This is the right-hand wall of a cleaning robot's inner frame. Datum: floor, centre plane (right is negative x), y to the rear.

- Chassis top at z 180: M6 at x -178, y -120, 10, 140.
- Tank shelf, its flank against x -194: M6 at z 320, same y.
- Neck yoke on top at z 880: M6 at x -213, y 22 and 90.
- Electronics plate at y -152: M5 at x -172, z 372, 512, 725.
- Rear fittings at y 172: M5 at x -172, z 672, and x -170, z 375 and 755.
- Body side: two pins in 10 mm grommets at y -166 and 168, z 292; a hand screw through 9 mm at y 115, z 808.

Tanks start at x -190 (they lie between y -145 and 165), the battery at -162, the shell at -210, or -230 near the yoke. Water puts 225 N on the shelf here. Half of a 250 N forward push arrives from z 1045. Damp air, cables alongside; 300 a year.

Every neighbour meets a flat face, so one folded sheet can carry them all. I use 3 mm mild steel, laser cut, folded and powder coated against the damp.

The web stands at x -197 to -194, 4 mm clear of the tanks. Its foot turns inward over the chassis screws and stops at x -166, 4 mm short of the battery. Front and rear lips turn inward to x -162 and take the M5 nuts. The top lip turns outward to x -223, because the yoke's screws lie outside the web.

The push gives 125 N × 865 mm = 108 Nm at the foot. Across the outer screws, 260 mm apart, that is 416 N, light work for M6.

Two windows of 190 × 130 mm save 1.1 kg. They leave about 60 mm of flat web beside each lip, so the wall still acts as two angle posts. Pressed-in nuts let one person fit screws from outside. Small paired holes take cable ties.

The model, in CadQuery:

```python
"""Right upright."""

import cadquery as cq

POST_HOLE = 9
PIN_GROMMET = 10
SHEET = 3
CHASSIS_Z = 180
TOWER_X, TOWER_Y, TOWER_TOP, TOWER_LIP = 197, (-152, 172), 880, 162
SHELF_Z = 345
YOKE_Y = (0, 112)
CLINCH = {5: (6.4, 8.7, 2), 6: (8.7, 11, 4)}  # self-clinching nuts by thread: hole, body, height
BULKHEAD_Z = (352, 740)
RAIL_Z = 690
UP, DOWN, FRONT, REAR, LEFT, RIGHT = (0, 0, 1), (0, 0, -1), (0, -1, 0), (0, 1, 0), (1, 0, 0), (-1, 0, 0)


def holes(plane, points, d, reach=5):
    return plane.pushPoints(points).circle(d / 2).extrude(reach, both=True)


def folded(plane, corners, t):
    """The section of a sheet with one square bend from its outside corners, counter-clockwise. The inside radius is 1.25 t."""
    a, b, c = [cq.Vector(*p) for p in corners]
    u, v = (a - b).normalized(), (c - b).normalized()
    r = 2.25 * t
    outer_start, outer_end = b + u * r, b + v * r
    inner_start, inner_end = outer_end + u * t, outer_start + v * t
    c_in, a_in = c + u * t, a + v * t
    return (
        plane.moveTo(a.x, a.y)
        .lineTo(outer_start.x, outer_start.y)
        .tangentArcPoint(outer_end, relative=False)
        .lineTo(c.x, c.y)
        .lineTo(c_in.x, c_in.y)
        .lineTo(inner_start.x, inner_start.y)
        .tangentArcPoint(inner_end, relative=False)
        .lineTo(a_in.x, a_in.y)
        .close()
    )


BACK_SCREWS = [(170, 375), (170, 755)]
SIDE_POSTS = {"front": (-166, 292), "rear": (168, 292), "top": (115, 808)}
SIDE_PINS = [SIDE_POSTS["front"], SIDE_POSTS["rear"]]

TOWER_FEET, SHELF_SCREWS = [(178, y) for y in (-120, 10, 140)], [(y, SHELF_Z - 25) for y in (-120, 10, 140)]
YOKE_SCREWS, BULKHEAD_SCREWS, RAIL_SCREWS = [(213, 22), (213, 90)], [(172, 372), (172, 725)], [(172, RAIL_Z - 18)]
CLIP_SCREWS = [(172, 512)]
FLANK_TIE_Z = 262
TIES = {  # bridges for cable ties: place on the sheet, its normal, the way of the bundle
    "nose": ((TOWER_X - SHEET, -135, FLANK_TIE_Z), RIGHT, FRONT),
    "front": ((TOWER_X - SHEET, -45, FLANK_TIE_Z), RIGHT, FRONT),
    "rear": ((TOWER_X - SHEET, 90, FLANK_TIE_Z), RIGHT, FRONT),
    "back": ((174, TOWER_Y[1], 520), REAR, DOWN),
    "lead": ((TOWER_X - SHEET, -110, FLANK_TIE_Z + 26), RIGHT, REAR),
    "tail": ((TOWER_X - SHEET, 120, FLANK_TIE_Z + 26), RIGHT, REAR),
    "top": ((TOWER_X - SHEET, 60, 836), RIGHT, FRONT),
    "slope": ((TOWER_X - SHEET, -75, 784), RIGHT, FRONT),
    "side": ((TOWER_X, -110, 740), LEFT, UP),
}


def upright_blank():
    (front, rear), x, low = TOWER_Y, TOWER_X, BULKHEAD_Z[0]
    web = cq.Workplane("YZ", origin=(x, 0, 0))
    upright = (
        web.polyline([
            (front - 6, CHASSIS_Z + 9), (rear + 6, CHASSIS_Z + 9), (rear + 12, 312), (rear - 9, 335), (rear - 9, 790),
            (YOKE_Y[1] + 12, TOWER_TOP - 10), (YOKE_Y[0] - 12, TOWER_TOP - 10),
            (front + 9, 765), (front + 9, 335), (front - 30, 312), (front - 30, 270),
        ])
        .close()
        .extrude(-SHEET)
        .edges("|X")
        .fillet(6)
    )

    foot = folded(cq.Workplane("XZ", origin=(0, -140, 0)), [(x - 31, CHASSIS_Z), (x, CHASSIS_Z), (x, CHASSIS_Z + 20)], SHEET).extrude(-300)
    front_lip = folded(cq.Workplane("XY", origin=(0, 0, low)), [(TOWER_LIP, front), (x, front), (x, front + 20)], SHEET).extrude(BULKHEAD_Z[1] - low)
    rear_lip = folded(cq.Workplane("XY", origin=(0, 0, low)), [(x, rear - 20), (x, rear), (TOWER_LIP, rear)], SHEET).extrude(775 - low)
    yoke_lip = folded(
        cq.Workplane("XZ", origin=(0, YOKE_Y[0], 0)),
        [(x + 26, TOWER_TOP), (x - SHEET, TOWER_TOP), (x - SHEET, TOWER_TOP - 20)],
        SHEET,
    ).extrude(YOKE_Y[0] - YOKE_Y[1])
    upright = upright.union(foot).union(front_lip).union(rear_lip).union(yoke_lip)

    windows = (
        cq.Workplane("YZ", origin=(x - 5, 0, 0))
        .pushPoints([(10, 460), (10, 650)])
        .rect(190, 130)
        .extrude(10)
        .edges("|X")
        .fillet(25)
    )
    upright = (
        upright.cut(windows)
        .cut(holes(web, SHELF_SCREWS, 6.6))
        .cut(holes(cq.Workplane("XY", origin=(0, 0, CHASSIS_Z)), TOWER_FEET, 6.6))
        .cut(holes(cq.Workplane("XY", origin=(0, 0, TOWER_TOP)), YOKE_SCREWS, CLINCH[6][0]))
        .cut(holes(cq.Workplane("XZ", origin=(0, front, 0)), BULKHEAD_SCREWS + CLIP_SCREWS, CLINCH[5][0]))
        .cut(holes(cq.Workplane("XZ", origin=(0, rear, 0)), RAIL_SCREWS + BACK_SCREWS, CLINCH[5][0]))
        .cut(holes(web, [SIDE_POSTS["top"]], POST_HOLE))
        .cut(holes(web, SIDE_PINS, PIN_GROMMET))
    )
    for at, out, along in TIES.values():
        upright = upright.cut(holes(cq.Workplane(cq.Plane(at, along, out)), [(0, -5), (0, 5)], 4.8))
    return upright


left = upright_blank()

result = left.mirror("YZ")
```
